- Catches what falls through a wet bench's perforated front deck and leads it rearward into a sump. 40 a year.
- Datum: bench centre x = 0, front edge y = 0; z = 0 is the top of the PP walls that carry the tray.
- PP cheeks: inner faces x ±638, with grooves 3 mm deep and 12.3 mm wide. The tray starts at y 12; the sump begins behind y 302.
- The deck's supports stand on it at z 12: a sill from y 12 to 60, and behind it four bearers 20 mm wide, centred at x ±160 and ±628. The deck's front bears 200 N.
- A square-cornered PP bowl passes through, x -498 to -288, y 147 to 273. The joint must be tight.
- A 12 mm gas fitting passes at x -603, y 165.
- Nine M4 screws come down through the sill to z 12, at y 32: x -410, 0 and 410, and 188 to each side of these.
- Liquid: water and hydrofluoric acid.

Liquid must run off this tray, yet the deck's supports need a level seat. One 12 mm PP sheet does both. It stays flat under the sill and the bearers, which bring down the deck's 200 N. Between the bearers the router cuts ramps that fall by 1° from y 60 to the rear edge: 242 × tan 1° = 4.2 mm, so 7.8 mm of sheet remains there.

PP stands the acid and welds to cheeks, walls and bowl. At 1282 mm long, the sheet enters each cheek's groove by 3 mm.

The bowl's opening has the bowl's own outline, 210 × 126 mm. A cutter leaves round corners where the bowl is square, so each corner gets a 5 mm relief, which the weld then fills. Under the nine screws are blind pockets, 8 mm wide and 3 mm deep. They give the tips room without piercing the tray.

The model, in CadQuery:

```python
"""Drip tray."""

from math import radians, tan
import cadquery as cq

T = 12  # white PP sheet
XO = 650
XI = XO - T
HOUSING = 3
HOUSED = (-XI - HOUSING, XI + HOUSING)
STEP_Y = 290
TRAY = (HOUSED, (T, STEP_Y + T))
DECK_BEARER = ((-10, 10), (60, STEP_Y + T))
SEAM_X = 160
FALL = 1
GRADE = tan(radians(FALL))
TRACK_X = (-410, 0, 410)
TRACK_Y = 32
TRACK_SCREWS = (-188, 0, 188)
WALL = 10
BOWL = ((-488, -298), (157, 263))
BOWL_OUTSIDE = [(low - WALL, high + WALL) for low, high in BOWL]
HOLSTERS = [(-603, 165), (-603, 240)]


def mid(ends):
    return (ends[0] + ends[1]) / 2


def size(ends):
    return ends[1] - ends[0]


def grown(ends, by):
    return (ends[0] - by, ends[1] + by)


def datum(z=0):
    """A workplane that takes the bench's sizes and leaves the board lying flat, its corner at the origin."""
    return cq.Workplane("XY", origin=(-TRAY[0][0], -TRAY[1][0], z))


SILL_SCREWS = [(x + step, TRACK_Y) for x in TRACK_X for step in TRACK_SCREWS]
BEARER_X = (DECK_BEARER[0][1] - XI, -SEAM_X, SEAM_X, XI - DECK_BEARER[0][1])
TRAY_LANES = [grown(ends, DECK_BEARER[0][0]) for ends in zip(BEARER_X, BEARER_X[1:])]

u, v = BOWL_OUTSIDE
corners = [(x, y) for x in grown(u, -1.5) for y in grown(v, -1.5)]
tray = (
    cq.Workplane("XY")
    .box(size(TRAY[0]), size(TRAY[1]), T, centered=False)
    .cut(datum().pushPoints(HOLSTERS[:1]).circle(12 / 2).extrude(T))
    .cut(datum().moveTo(mid(u), mid(v)).rect(size(u), size(v)).extrude(T))
    # lets the bowl's corners in, and is filled by its weld
    .cut(datum().pushPoints(corners).circle(2.5).extrude(T))
    # room for the tips of the track screws
    .cut(datum(T).pushPoints(SILL_SCREWS).circle(4).extrude(-3))
)

front, back = (y - TRAY[1][0] for y in DECK_BEARER[1])
for lane in TRAY_LANES:
    tray = tray.cut(
        cq.Workplane("YZ", origin=(lane[0] - TRAY[0][0], 0, 0))
        .polyline([(front, T), (back, T), (back, T - GRADE * (back - front))])
        .close()
        .extrude(size(lane))
    )

result = tray
```
